Each wheel of our amphibious carrier needs a housing that holds its outer bearing outside the hull. It runs submerged, in mud and silt. 800 a year.

Datum: the hull wall's outer face on the axle's axis, outward positive.
- The wall leans 3 degrees from square to the axle, its top outward. A gasket, 2 mm thick when squeezed, lies on it.
- Inside the 6 mm wall are 14 mm of steel, with a 62.2 mm bore square to the wall, centred on the axle's axis at the steel's outer face, and four M10 threads parallel to the axle, at 98 mm along the hull by 76 mm high. The wall's own holes are oversize and locate nothing.
- Bearing: 80 mm outside, from 40 to 63 mm. Its outer ring must be able to slide 3 mm inward.
- Seal: 80 x 10 mm, from 74 to 84 mm. The space between the two needs fresh grease.
- A 47 mm rotating sleeve runs inboard of the bearing.
- A keel cover's edge lies 64 mm below the axis, and the wheel hub starts at 176 mm.
- The bearing takes 12.5 kN radially.

The housing must bring 12.5 kN past a plastic wall into steel. A 62 mm spigot, 18 mm long, does that: it sits about 10 mm deep in the steel bore, at 12,500 / (62 x 10) = 20 MPa. The bolts clamp the foot and stop it tipping.

Foot face and spigot are cut at the wall's 3 degrees, so the bearing bore stays true to the axle. The foot is 130 x 108 mm and 15 mm thick at the axis. It surrounds the bolts and stays 10 mm above the keel cover.

One 80 mm bore takes both bearing and seal, and ends 3 mm behind the bearing for its slide. Beyond it a 50 mm bore clears the sleeve. The nose is 94 mm across, which leaves a 7 mm wall for the grease nipple's M6 thread.

Stress in the nose is only about 6 MPa, so anodised aluminium 6061-T6 suffices. The body is turned, then foot and holes are milled.

CAD program (CadQuery, mm):

```python
"""Extension. Carries the outer bearing and the seal; its foot is sloped to the hull wall, and its spigot sits in the steel inside it.

z = 0 is the foot's face on the axle's axis, 2 mm outside the brief's datum; z runs outward, y up. Values named _X count from the hull's middle.
"""

import math
import cadquery as cq


def cos(a):
    return math.cos(math.radians(a))


def tan(a):
    return math.tan(math.radians(a))


WALL = 6
HULL_X, HULL_DRAFT = 372, 3  # half width at the axles
OUTER_BEARING_X = 412
OUTER_BEARING = (40, 80, 23)
SEAT_PLAY = 0.03
SEAT_FLOAT = 3
GASKET_GAP = 2
FOOT, FOOT_D, FOOT_X, FOOT_BOLTS, NOSE_D, NOSE_X, NIPPLE_X = (130, 108), 156, 389, (98, 76), 94, 458, 440.5
SPIGOT_D = 62
SPIGOT_L = 18
CLEARANCE = {3: 3.4, 4: 4.5, 5: 5.5, 6: 6.6, 8: 9, 10: 11, 12: 13.5}


def section(*points):
    """Half section (radius, z) of a round piece."""
    return cq.Workplane("XZ").polyline(points).close()


FOOT_AT = HULL_X + GASKET_GAP / cos(HULL_DRAFT)
EXTENSION_BORE, EXTENSION_L, EXTENSION_SEAT = 50, NOSE_X - FOOT_AT, OUTER_BEARING_X - SEAT_FLOAT - FOOT_AT
SPIGOT_DROP = (GASKET_GAP + WALL) * tan(HULL_DRAFT)

flange, big = FOOT_X - FOOT_AT, OUTER_BEARING[1] + SEAT_PLAY
slope = cq.Plane(origin=(0, 0, 0), xDir=(1, 0, 0), normal=(0, -tan(HULL_DRAFT), 1))

housing = (
    section((0, -5), (FOOT_D / 2, -5), (FOOT_D / 2, flange), (NOSE_D / 2 + 2, flange), (NOSE_D / 2, flange + 2),
            (NOSE_D / 2, EXTENSION_L - 2), (NOSE_D / 2 - 2, EXTENSION_L), (big / 2 + 0.6, EXTENSION_L), (big / 2, EXTENSION_L - 1.5),
            (big / 2, EXTENSION_SEAT), (0, EXTENSION_SEAT))
    .revolve(360, (0, 0, 0), (0, 1, 0))
    .intersect(cq.Workplane("XY").box(*FOOT, 3 * EXTENSION_L))
    .cut(cq.Workplane(slope).rect(2 * FOOT_D, 2 * FOOT_D).extrude(-20))
)

spigot = (
    cq.Workplane(slope)
    .center(0, -SPIGOT_DROP)
    .circle(SPIGOT_D / 2)
    .extrude(-SPIGOT_L)
    .faces("<Z")
    .edges()
    .chamfer(1)
)

bearing_bore = (
    cq.Workplane("XY", origin=(0, 0, EXTENSION_SEAT))
    .circle(EXTENSION_BORE / 2)
    .extrude(-2 * EXTENSION_L)
)
foot_holes = (
    cq.Workplane("XY", origin=(0, 0, flange))
    .rarray(*FOOT_BOLTS, 2, 2)
    .circle(CLEARANCE[10] / 2)
    .extrude(-(flange + 5))
)
nipple_hole = (
    cq.Workplane("XZ", origin=(0, NOSE_D / 2, NIPPLE_X - FOOT_AT))
    .circle(6 / 2)
    .extrude(12)
)

result = housing.union(spigot).cut(bearing_bore).cut(foot_holes).cut(nipple_hole)
```
